An energy chain feeds a welding robot that travels along a floor track, and it needs a guide beside the track. The chain is 120 mm wide and 50 mm high, and its upper run may slide directly on the lower one. Each guide length covers 2,000 mm and butts against the next. It rests on two 8 mm brackets, 500 and 1,500 mm from one end, which also hold its inner side up to 70 mm above its underside. People will step on it, so allow 1 kN anywhere, including a free end. Dust and spatter fall in. 500 a year.

Both runs stacked are 100 mm high, and the guide must hold them sideways. A U of 3 mm S235 does that: laser-cut, bent on two lines, welded to its brackets and painted.

The outside is 132 mm wide, so 126 mm is left inside and the chain has 3 mm of play on each side. The inside bend radius of 3 mm leaves a flat floor of exactly the chain's 120 mm. Walls 110 mm high outside stand 107 mm above the floor, just over the stacked runs.

Along the guide, the worst footstep is on a free end, 500 mm beyond its bracket: 1,000 N x 500 mm / 18,200 mm³ = 28 MPa at the top edge. If the foot is on one wall only, that wall could carry it alone: 500,000 N mm / (3 x 110² / 6) mm³ = 83 MPa. The floor is stressed most, by a heel 70 mm square midway between the walls at a free end: 1,000 N x (126 / 4 - 70 / 8) mm / (70 x 3² / 6) mm³ = 217 MPa, even if only the strip under the heel carries it. S235 yields at 235 MPa, so the floor needs no ribs. The ends are plain, and neighbouring lengths simply butt.

The model, in build123d:

```python
"""Channel."""

import math
from typing import NamedTuple
from build123d import *

PITCH = {3: 0.5, 4: 0.7, 5: 0.8, 6: 1, 8: 1.25, 10: 1.5, 12: 1, 16: 2, 30: 1.5, 36: 1.5}  # M12, M30 and M36 are fine threads
LEAD_IN = 0.5  # chamfer at the mouth of every seat


def grid(along, across):
    return [(i * along / 2, j * across / 2) for i, j in ((-1, -1), (1, -1), (1, 1), (-1, 1))]


def cutter(cut):
    """The room that one hole or pocket takes, on the z axis."""
    if isinstance(cut.size, tuple):
        length, width, corner = cut.size
        shape = outline([(x, y, corner) for x, y in grid(length, width)], z=-cut.depth)
        return Solid.extrude(Face(shape), (0, 0, cut.depth + cut.over))
    r = cut.size / 2
    wall = [(r, cut.over), (r, -cut.depth)]
    if cut.kind == "seat":
        wall = [(r + LEAD_IN, 0), (r, -LEAD_IN), wall[1]]
    if cut.kind == "tap":
        pitch = PITCH[cut.size]
        wall += [(r - pitch / 2, -cut.depth), (r - pitch / 2, -cut.depth - 2.5 * pitch)]
    inner, point = cut.cored / 2 * (cut.kind == "ring"), 0.3 * cut.size * (cut.kind == "dowel")
    return spun([(inner, wall[0][1]), *wall, (inner, wall[-1][1] - point)])


def places(cut, lift=0):
    return [cut.face.location * Pos(x, y, lift) for x, y in cut.at]


def machine(*cuts):
    """Takes the holes and pockets out of the part that is being built."""
    for cut in cuts:
        tool = cutter(cut)
        add([tool.moved(place) for place in places(cut)], mode=Mode.SUBTRACT)


def outline(corners, inset=0.0, z=0.0):
    """A closed wire through corners (x, y, radius), counter-clockwise, set in by inset."""
    points = [Vector(c[0], c[1], z) for c in corners]
    edges, ends = [], []
    for k, corner in enumerate(corners):
        a, b = (points[k] - points[k - 1]).normalized(), (points[(k + 1) % len(points)] - points[k]).normalized()
        turn = math.atan2(a.cross(b).Z, a.dot(b))
        inward = Vector(-a.Y - b.Y, a.X + b.X).normalized()
        tip = points[k] + inward * inset / math.cos(turn / 2)
        radius = corner[2] - math.copysign(1, turn) * inset if len(corner) > 2 and corner[2] else 0
        reach = radius * abs(math.tan(turn / 2))
        ends.append((tip - a * reach, tip + inward * math.copysign(radius, turn) * (1 / math.cos(turn / 2) - 1), tip + b * reach))
    for (start, middle, end), after in zip(ends, ends[1:] + ends[:1]):
        if (end - start).length > 1e-6:
            edges.append(Edge.make_three_point_arc(start, middle, end))
        if (after[0] - end).length > 1e-6:
            edges.append(Edge.make_line(end, after[0]))
    return Wire(edges)


def spun(profile, face=Plane.XY):
    """The profile (radius, height, corner radius) turned about the face's normal."""
    return Solid.revolve(Face(Plane.XZ * outline(profile)), 360, Axis.Z).moved(face.location)


def prism(corners, face, low, high):
    return Solid.extrude(Face(outline(corners, z=low)), (0, 0, high - low)).moved(face.location)


class Sheet(NamedTuple):
    """Bent sheet. The base lies on z = 0, and every inside radius is one thickness."""

    t: float
    base: tuple  # x0, x1, y0, y1 over the flanges
    wings: dict  # "+x": the corners (outward, height) of that flange's middle line
    cuts: tuple = ()
    notch: float = 1  # at a corner between two flanges


def wing_frames(sheet):
    """The flat of the base, and for each flange the plane of its section and its length."""
    back = lambda side: 2 * sheet.t * (side in sheet.wings)
    x0, x1, y0, y1 = (v + way * back(side) for v, way, side in zip(sheet.base, (1, -1, 1, -1), ("-x", "+x", "-y", "+y")))
    gap = lambda side: sheet.notch * (side in sheet.wings)
    edges = {
        "+x": ((x1, y1 - gap("+y")), (x1, y0 + gap("-y"))), "-x": ((x0, y0 + gap("-y")), (x0, y1 - gap("+y"))),
        "+y": ((x0 + gap("-x"), y1), (x1 - gap("+x"), y1)), "-y": ((x1 - gap("+x"), y0), (x0 + gap("-x"), y0)),
    }
    frames = {}
    for side in sheet.wings:
        a, b = (Vector(*p) for p in edges[side])
        frames[side] = Plane(a, Vector(0, 0, 1).cross(b - a), b - a), (b - a).length
    return (x0, x1, y0, y1), frames


def wing_line(sheet, side):
    return [Vector(0, sheet.t / 2), Vector(1.5 * sheet.t, sheet.t / 2), *(Vector(1.5 * sheet.t + u, v) for u, v in sheet.wings[side])]


def base_flat(sheet):
    (x0, x1, y0, y1), corners = wing_frames(sheet)[0], []
    for x, y, i, j, sides in ((x0, y0, 1, 1, ("-x", "-y")), (x1, y0, -1, 1, ("+x", "-y")), (x1, y1, -1, -1, ("+x", "+y")), (x0, y1, 1, -1, ("-x", "+y"))):
        n = sheet.notch
        corners += [(x, y + j * n), (x + i * n, y + j * n), (x + i * n, y)][:: i * j] if all(s in sheet.wings for s in sides) else [(x, y)]
    return corners


CHAIN_W = 120
CHANNEL_T = 3
CHANNEL_H = 110
CHANNEL_L = 2000
CHANNEL_HALF = CHAIN_W / 2 + 3 + CHANNEL_T
CHANNEL = Sheet(CHANNEL_T, (-CHANNEL_HALF, CHANNEL_HALF, 0, CHANNEL_L), dict.fromkeys(("+x", "-x"), [(0, CHANNEL_H)]))
sheet = CHANNEL

t = sheet.t
with BuildPart() as part:
    extrude(Face(outline(base_flat(sheet))), t)
    for side, (plane, length) in wing_frames(sheet)[1].items():
        line = wing_line(sheet, side)
        ways = [(b - a).normalized() for a, b in zip(line, line[1:])]
        skins = []
        for hand in (-1, 1):
            skin = []
            for k, point in enumerate(line):
                a, b = ways[max(k - 1, 0)], ways[min(k, len(ways) - 1)]
                turn, way = round(a.cross(b).Z), a if a == b else a + b
                skin.append((point.X - hand * way.Y * t / 2, point.Y + hand * way.X * t / 2, abs(turn) * t * (1.5 - turn * hand / 2)))
            skins.append(skin)
        add(prism(skins[0] + skins[1][::-1], plane, 0, length))
    machine(*sheet.cuts)

result = part.part
```
